The tail of an 84 kg field robot rides on two swivel castors, and this part joins them so that they can rock with the ground. It turns on a 16 mm pin that runs fore and aft, in two flanged plastic bushes of 18 mm outside with 1 mm flanges, between hangers 131.2 mm apart. The castors' swivel axes stand 170 mm to each side of the pin. Their plates, 110 mm along the robot and 140 mm across, bolt up against a face 25 mm below the pin's axis with four M10 bolts at 80 x 105 mm. A rubber buffer, 40 mm across, hangs over each swivel with its underside 12 mm below the pin's axis, and at least 2.5° of rocking each way is wanted before it touches. Each castor carries 230 N, three times that over bumps, in rain and mud. Yearly need: 1,000.

A bump puts 3 x 230 N x 0.17 m = 117 N m into the middle of the beam. An upturned channel of 4 mm 5052 aluminium takes that without welding: laser-cut, then folded along both long edges.

The webs are 45 mm high at the pin, where the moment peaks, and fall to 25 mm at the ends. With the pin's holes and the 20 mm drain taken off, the middle section has about 2,900 mm³, so the stress is 40 MPa.

The channel is 128 mm wide. With both bush flanges, that leaves 0.6 mm of play at each hanger. The 18 mm bush seats are reamed in line after folding, because a fold can't hold two bores true to each other.

The floor's upper face lies 9 mm under the buffers, which allows 2.7° of rocking. The castor bolts pass 11 mm holes in the flat floor.

CAD program (FreeCAD, mm):

```python
"""Rear beam. X runs forward from the robot's drive axle, y to its left, z up from the turf; the pin's axis lies at y = 0, z = 220, and the channel's middle at x = -600."""

import math
import FreeCAD as App
import Part
from FreeCAD import Vector


X, Z = Vector(1, 0, 0), Vector(0, 0, 1)
SIDES = (1, -1)  # left, right
THIN, SHEET, PLATE, THICK = 2, 3, 4, 5
BEND_R = {THIN: 2, SHEET: 4, PLATE: 5, THICK: 5}
CLEAR = {3: 3.4, 4: 4.5, 5: 5.5, 6: 6.6, 8: 9, 10: 11}
CASTOR_X = -600
CASTOR_Y = 170
CASTOR_H = 195
CASTOR_HOLES = (80, 105)
BEAM_W = 128
BEAM_Y = 240
BEAM_TOP = 240
PIVOT_Z = 220
PIVOT_D = 16


def grid(along_x, along_y):
    return [Vector(i * along_x / 2, j * along_y / 2, 0) for i in SIDES for j in SIDES]


CASTORS = [Vector(CASTOR_X, side * CASTOR_Y, CASTOR_H) for side in SIDES]
PIVOT_SITES = [Vector(CASTOR_X, 0, PIVOT_Z)]
CASTOR_SITES = [castor + spot for castor in CASTORS for spot in grid(*CASTOR_HOLES)]


def outline(*corners):
    """A flat face through its corners. A corner is a point, or (point, radius)."""
    rounded = [c if len(c) == 2 else (c, 0) for c in corners]
    points = [Vector(*point) for point, _ in rounded]
    edges, spans = [], []
    for i, (_, radius) in enumerate(rounded):
        point = points[i]
        back = (points[i - 1] - point).normalize()
        on = (points[(i + 1) % len(points)] - point).normalize()
        half = back.getAngle(on) / 2
        setback = radius / math.tan(half)
        start, end = point + back * setback, point + on * setback
        if radius:
            middle = point + (back + on).normalize() * (radius / math.sin(half) - radius)
            edges.append(Part.Arc(start, middle, end).toShape())
        spans.append((start, end))
    for (_, a), (b, _) in zip(spans, spans[1:] + spans[:1]):
        edges.append(Part.LineSegment(a, b).toShape())
    return Part.Face(Part.Wire(Part.sortEdges(edges)[0]))


def round_edges(shape, radius, *middles):
    """Fillets the edges whose middles are given."""
    edges = [e for e in shape.Edges if any(e.CenterOfMass.distanceToPoint(Vector(*m)) < 1e-3 for m in middles)]
    return shape.makeFillet(radius, edges)


def holes(places, way, d, low=-9, high=9):
    return [Part.makeCylinder(d / 2, high - low, place + way * low, way) for place in places]


z = CASTOR_H
ends = [CASTOR_X + side * BEAM_W / 2 for side in SIDES]

# The webs' outline, through the full width of the channel
x = ends[0]
web = [(x, BEAM_Y, z), (x, -BEAM_Y, z), ((x, -BEAM_Y, z + 25), 6), ((x, -35, BEAM_TOP), 30), ((x, 35, BEAM_TOP), 30), ((x, BEAM_Y, z + 25), 6)]
beam = outline(*web).extrude(X * -BEAM_W)
beam = round_edges(beam, BEND_R[PLATE] + PLATE, *[(x, 0, z) for x in ends])

# The channel's inside, open at the top and at both ends
inside_w = BEAM_W - 2 * PLATE
inside = Part.makeBox(inside_w, 2 * BEAM_Y + 20, BEAM_TOP - z + 10,
                      Vector(CASTOR_X - inside_w / 2, -BEAM_Y - 10, z + PLATE))
inside = round_edges(inside, BEND_R[PLATE], *[(CASTOR_X + side * inside_w / 2, 0, z + PLATE) for side in SIDES])
beam = beam.cut(inside)

cutters = holes(CASTOR_SITES, Z, CLEAR[10])
cutters += holes(PIVOT_SITES, X, PIVOT_D + 2, -100, 100)
cutters += holes([Vector(CASTOR_X, 0, z)], Z, 20)  # drain
beam = beam.cut(cutters)

result = beam
Part.show(result)
```
